Load surface of a pipe-framed cart. Datum: axis of the front corner posts, middle of the cart; x back, y sideways; mm.

- Load: 140 kg of cartons, spread evenly. They are slid about, so nothing may stand proud.
- It lies on four cross bars, at x 0, 333, 667 and 1000. Clips on them take M6 screws from above at x 22, 355, 689 and 978, y ±200.
- Corner posts at x 0 and 1000, y ±350, reach up past it; with their caps they are 46 across.
- Below it, a battery, 165 long and 197 wide, centred at x 520, is lifted out upward. Four lid screws at x 150 and 370, y ±148, must be reachable. A separate cover closes the opening, flush.
- Room: 1100 long, 800 wide.
- Indoors; 200 a year.

Plywood is light and cheap for a large flat surface, and a router cuts outline, opening and rebate in one set-up. The sheet is 8 mm thick and painted black.

It measures 1044 x 732 mm. Notches at the corners pass the posts' caps with 9 mm to spare.

The opening, 510 x 320 mm, spans the battery and all four lid screws. Round it runs a rebate 8 mm wide and 4 mm deep, half the sheet, where the cover lies flush.

Weakest are the strips beside the opening. Each is 206 mm wide and also bears half the cover's load. At 1.8 kPa over 366 mm, spanning 333 mm, that is 9.1 N m and about 4.3 MPa, little for plywood.

Eight countersunk holes sink the M6 heads; the cones take 3.4 mm of the thickness.

The model, in CadQuery:

```python
"""Deck."""

import cadquery as cq

RAIL = 32
BAR = 28
LENGTH = 1000
OUTER_Y = 350
BEARER_X = (333, 667)  # deck bearers
CLIP_T = 2
EAR = {RAIL: 25, BAR: 22}  # a clip's bolt, from the pipe's axis
DECK_T = 8
DECK_OVER = 22
DECK_NOTCH = 32
DECK_CLIP_Y = 200
HATCH_X = (130, 640)
HATCH_Y = 160
HATCH_R = 12
HATCH_LAP = 8
SIDE_Y = OUTER_Y + BAR / 2 + CLIP_T
CLEAR = {3: 3.4, 4: 4.5, 5: 5.5, 6: 6.6, 8: 9, 10: 11}  # clearance holes
SIDES = (-1, 1)


DECK_BARS = [(0, 1), *[(x, 1) for x in BEARER_X], (LENGTH, -1)]  # x of each bar under the deck, and the way its clips' ears point
DECK_SCREWS = [(x + way * EAR[BAR], s * DECK_CLIP_Y) for x, way in DECK_BARS for s in SIDES]
DECK_NOTCH_R, COUNTERSINK = 6, {4: 8.96, 5: 11.2, 6: 13.44}
DECK_HALF = [(-DECK_OVER, OUTER_Y - DECK_NOTCH, 2), (DECK_NOTCH, OUTER_Y - DECK_NOTCH, DECK_NOTCH_R), (DECK_NOTCH, SIDE_Y, 2), (LENGTH - DECK_NOTCH, SIDE_Y, 2),
             (LENGTH - DECK_NOTCH, OUTER_Y - DECK_NOTCH, DECK_NOTCH_R), (LENGTH + DECK_OVER, OUTER_Y - DECK_NOTCH, 2)]


def plate(points, thickness):
    """A polygonal plate; a point's third number rounds that corner."""
    body = cq.Workplane("XY").polyline([p[:2] for p in points]).close().extrude(thickness)
    for x, y, r in points:
        corner = cq.selectors.NearestToPointSelector((x, y, thickness / 2))
        body = body.edges("|Z").edges(corner).fillet(r)
    return body


def both_halves(half):
    return [*half, *[(x, -y, r) for x, y, r in half[::-1]]]


def hatch(grow, z=0):
    return (
        cq.Workplane("XY", origin=(sum(HATCH_X) / 2, 0, z))
        .rect(HATCH_X[1] - HATCH_X[0] + 2 * grow, 2 * (HATCH_Y + grow))
        .extrude(DECK_T)
        .edges("|Z")
        .fillet(HATCH_R + grow)
    )


deck = (
    plate(both_halves(DECK_HALF), DECK_T)
    .cut(hatch(0))
    .cut(hatch(HATCH_LAP, DECK_T / 2))
    .faces(">Z")
    .workplane(origin=(0, 0, DECK_T))
    .pushPoints(DECK_SCREWS)
    .cskHole(CLEAR[6], COUNTERSINK[6], 90)
)

result = deck
```
